A drone's spray tank has a plain round neck, and it needs a rim that takes a screw cap and holds a strainer. The tank is hollow HDPE with a 3 mm wall. Its neck is 112 mm outside, cut off square, and straight for about 40 mm below the cut before it flares into the tank.

Take the cut edge as zero, outward positive. The bought cap has a 122 × 6 mm thread and a flat gasket reaching from 104 to 119 mm in diameter. The gasket must press on this part and on the strainer's flange together. The strainer is a basket 105 mm across with a flange 112 mm across and 2 mm thick; it lifts out by hand. The joint to the tank must be permanent and tight against pesticides, with the tank tilted and sloshing. Caps get cross-threaded and overtightened. One per craft, 5,000 a year.

A permanent joint that pesticides can't loosen means welding, and HDPE welds only to its own kind, so the collar is HDPE too. It is injection moulded, which gives a truer thread and sealing face than the hollow tank can.

It slips over the neck like a sleeve, from 22 mm below the cut edge to 4 mm above it. The bore tapers slightly onto the 112 mm neck and opens by about 2 mm in radius at the foot, which guides it on. The slip fit alone seals nothing: a weld bead run all round in that gap, from below, holds the collar and makes it tight.

A lip 2 mm thick turns inward over the cut edge. The strainer's flange drops into a recess above it and lies flush with the rim, so the gasket bears on both.

Outside, the thread is a ridge 2 mm high with sloping flanks, two turns at 6 mm lead on a 118.4 mm body. The coarse pitch suits gloves and dirt. Below it a shoulder 123 mm across stiffens the foot. Two jaws of the mould form the thread.

The model, in FreeCAD:

```python
"""Neck collar. The filler's threaded rim, welded over the tank's neck; the strainer lies flush in it. Origin on the neck's rim."""

import FreeCAD as App
import Part
from FreeCAD import Vector

WALL = 2  # the strainer's flange, and so the depth of its recess
NECK_D, COLLAR_D, COLLAR_H, COLLAR_LIP = 112, 123, 24, 2
THREAD_ROOT, THREAD_DEPTH, THREAD_LEAD, THREAD_FOOT = 118.4, 2, 6, -12  # two turns for the filler cap
STRAINER_D = 105


def section(profile):
    """A face in the XZ plane from a profile of (radius, height)."""
    points = [Vector(r, 0, z) for r, z in profile]
    return Part.Face(Part.makePolygon(points + points[:1]))


def turned(profile):
    """Revolves a profile of (radius, height) about the Z axis."""
    return section(profile).revolve(Vector(0, 0, 0), Vector(0, 0, 1), 360)


def filler_thread(turns):
    """The ridge that winds up the collar, turn by turn."""
    root, crest = THREAD_ROOT / 2 - 0.5, THREAD_ROOT / 2 + THREAD_DEPTH
    ridge = section([(root, -1.6), (crest, -0.5), (crest, 0.5), (root, 1.6)])
    helix = Part.Wire(Part.makeHelix(THREAD_LEAD, THREAD_LEAD, root).Edges)
    turn = helix.makePipeShell([ridge.OuterWire], True, True)
    return [turn.translated(Vector(0, 0, THREAD_FOOT + k * THREAD_LEAD)) for k in turns]


r, root, inner, top, foot = COLLAR_D / 2, THREAD_ROOT / 2, NECK_D / 2, COLLAR_LIP + WALL, COLLAR_LIP - COLLAR_H
collar = turned([(STRAINER_D / 2 + 0.2, COLLAR_LIP), (inner + 0.3, COLLAR_LIP), (inner + 0.4, top), (root, top), (root, foot + 6), (r, foot + 5), (r, foot),
                 (inner + 2.2, foot), (inner + 2, foot + 3), (inner + 0.3, foot + 5), (inner, 0), (STRAINER_D / 2 + 0.3, 0)])
for turn in filler_thread(range(2)):
    collar = collar.fuse(turn)

result = collar
Part.show(result)
```
